All z from the motor's mounting face, rearward.

- Carries the shaft seal in the motor's front bracket, and comes off so that the seal can be changed.
- Seal: 62 outside, 7 wide, at z = 1 to 8, pressed in from the front; the shaft in it is 45.
- Bracket: a 107 recess with its floor at z = 6.5, and a 72 bore behind that. O-rings in the floor, one of 79 mean diameter and one round each screw, need a flat face.
- Four M5 cap screws on a 94 circle, at 45°, pass through to a bearing retainer and may carry the shaft's 490 N.
- A circlip turns with the shaft from z = 11.25.
- Nothing may stand before z = -3.2, where the bracket's pilot ends.
- Coolant mist outside, a hot shaft inside; 12,000 a year.

A round plate with pockets, wanted by the thousand, suits die casting in A380. Both sides are then turned where the seal, bracket and O-rings touch.

The plate is 105 across and runs from z = -2.5 to 6.5. The screw heads sink 5 mm, so they end flush with its front, 0.7 behind the limit. Nine millimetres would be a thick lump to cast, so pockets 4.5 deep take out half, leaving four ribs and a 15 mm boss round each screw. The rim cuts these bosses short, though: outside a round 9.5 counterbore only 0.45 to 0.6 mm of wall would be left, too thin to cast and machine soundly. So the counterbores run out through the rim as slots 9.5 wide; the heads keep their whole seat. The load is light: 490 N over four screws is 123 N each.

A 71.92 hub centres the holder in the 72 bore and ends at z = 10, 1.25 short of the circlip. The seal stops at z = 8 against a shoulder 4 mm wide. Its 54 opening clears the shaft by 4.5 a side. The back stays flat, since the O-ring grooves are in the bracket.

The holder lies sunk in the recess with 1 mm round it, and no edge to pull on if it sticks. So two M5 threads go right through the ribs at 90° and 270°, on the 94 circle, where the bracket's floor is whole. Two of the holder's own screws then jack it out, and any mark they leave on the floor lies outside the 79 O-ring. The holder must go in with one of these threads toward the motor's connector box: its four screws would also take it a quarter turn round, but there the floor has two 5 mm cored holes, at 0° and 180°, in which the jacking screws would jam.

CAD program (build123d, mm):

```python
"""Seal holder."""

import functools
import math
from build123d import *

STOCK = 0.5  # on die-cast faces that are machined
CORE_DRAFT = 3
LEAD_IN = 0.5
PILOT_PLAY = 0.08
CLEAR = {3: 3.4, 4: 4.5, 5: 5.5, 8: 9}
FLANGE = 180
HOLDER_D = 105
HOLDER_FACE, HOLDER_SEAT = -2.5, 6.5
HOLDER_DISH_D, HOLDER_DISH = 75, 1.5
HOLDER_HUB_D, HOLDER_END, HOLDER_LIP_D = 72, 10, 54
HOLDER_PCD = 94
HOLDER_SINK_D = 9.5
HOLDER_SINK = 5
POCKET_IN, POCKET_OUT, POCKET_DEPTH, POCKET_RIB, POCKET_BOSS = 79, 97, 4.5, 9, 15
SEAL_D = 62
SEAL_W = 7
SEAL_Z = 1


def polar(r, degrees):
    return r * math.cos(math.radians(degrees)), r * math.sin(math.radians(degrees))


def ring_of(pcd, count, first):
    return [polar(pcd / 2, first + 360 * k / count) for k in range(count)]


HOLDER_HOLES = ring_of(HOLDER_PCD, 4, 45)
JACK_HOLES = ring_of(HOLDER_PCD, 2, 90)  # in the ribs, over whole floor in the bracket


def outline(points, plane=Plane.XZ):
    """A closed sketch through points, rounded where a point has a radius."""
    with BuildSketch(plane) as sketch:
        Polygon(*[p[:2] for p in points], align=None)
        for p in points:
            if len(p) > 2:
                fillet(sketch.vertices().sort_by_distance((*p[:2], 0))[0], p[2])
    return sketch.sketch


def inside(profile):
    """All that lies between a bored profile and the axis."""
    return outline([(0, profile[0][1]), *profile, (0, profile[-1][1])])


def outside(profile, r=FLANGE):
    """All that lies round a turned profile."""
    return outline([(r, profile[0][1]), *profile, (r, profile[-1][1])])


HOLDER_HUB_R = (HOLDER_HUB_D - PILOT_PLAY) / 2
HOLDER_BACK = [(HOLDER_HUB_R - 2 * LEAD_IN, HOLDER_END + LEAD_IN), (HOLDER_HUB_R, HOLDER_END - LEAD_IN), (HOLDER_HUB_R, HOLDER_SEAT)]
HOLDER_BORE = [(SEAL_D / 2 + 2 * LEAD_IN, HOLDER_FACE + HOLDER_DISH - LEAD_IN), (SEAL_D / 2, HOLDER_FACE + HOLDER_DISH + LEAD_IN),
               (SEAL_D / 2, SEAL_Z + SEAL_W), (HOLDER_LIP_D / 2 - 1, SEAL_Z + SEAL_W)]
HOLDER_LIP = [(HOLDER_LIP_D / 2, HOLDER_END + 1), (HOLDER_LIP_D / 2, SEAL_Z + SEAL_W - 1)]


@functools.cache
def seal_holder_casting():
    rim, dish, bore = HOLDER_D / 2, HOLDER_FACE + HOLDER_DISH, SEAL_D / 2 - STOCK
    seat, end, floor, lip = HOLDER_SEAT + STOCK, HOLDER_END + STOCK, SEAL_Z + SEAL_W - STOCK, HOLDER_LIP_D / 2 - STOCK
    with BuildPart() as casting:
        revolve(outline([(lip, floor), (bore - 0.4, floor, 0.8), (bore, dish), (HOLDER_DISH_D / 2 - 0.5, dish, 0.8), (HOLDER_DISH_D / 2, HOLDER_FACE, 0.5),
                         (rim - 0.3, HOLDER_FACE, 0.8), (rim, seat), (HOLDER_HUB_R + STOCK + 0.2, seat, 0.8), (HOLDER_HUB_R + STOCK, end), (lip - 0.3, end)]), Axis.Z)
        with BuildSketch(Plane.XY.offset(HOLDER_FACE)) as pockets:
            Circle(POCKET_OUT / 2)
            Circle(POCKET_IN / 2, mode=Mode.SUBTRACT)
            with PolarLocations(0, 2, angular_range=180):
                Rectangle(HOLDER_D, POCKET_RIB, mode=Mode.SUBTRACT)
            with Locations(*HOLDER_HOLES):
                Circle(POCKET_BOSS / 2, mode=Mode.SUBTRACT)
            fillet(pockets.vertices(), 1.6)
        extrude(amount=POCKET_DEPTH, taper=2 * CORE_DRAFT, mode=Mode.SUBTRACT)
        fillet(casting.edges().filter_by_position(Axis.Z, HOLDER_FACE + POCKET_DEPTH - 0.01, HOLDER_FACE + POCKET_DEPTH + 0.01)
               .filter_by(lambda e: e.bounding_box().size.Z < 0.01), 1)
        # the screws' counterbores run out through the rim, which would leave too thin a wall
        with BuildSketch(Plane.XY.offset(HOLDER_FACE)):
            with PolarLocations((HOLDER_PCD + HOLDER_SINK_D) / 2, 4, 45):
                SlotCenterToCenter(HOLDER_SINK_D, HOLDER_SINK_D - STOCK)
        extrude(amount=HOLDER_SINK - STOCK, taper=2 * CORE_DRAFT, mode=Mode.SUBTRACT)
    return casting.part


with BuildPart() as holder:
    add(seal_holder_casting())
    split(bisect_by=Plane.XY.offset(HOLDER_END), keep=Keep.BOTTOM)
    revolve(outside(HOLDER_BACK), Axis.Z, mode=Mode.SUBTRACT)
    revolve(inside(HOLDER_BORE), Axis.Z, mode=Mode.SUBTRACT)
    revolve(inside(HOLDER_LIP), Axis.Z, mode=Mode.SUBTRACT)
    with Locations(*HOLDER_HOLES):
        Hole(CLEAR[5] / 2)
    with Locations(*JACK_HOLES):
        Hole(5 / 2)  # M5
    with BuildSketch(Plane.XY.offset(HOLDER_FACE)):  # milled out through the rim
        with PolarLocations((HOLDER_PCD + HOLDER_SINK_D) / 2, 4, 45):
            SlotCenterToCenter(HOLDER_SINK_D, HOLDER_SINK_D)
    extrude(amount=HOLDER_SINK, mode=Mode.SUBTRACT)

result = holder.part
```
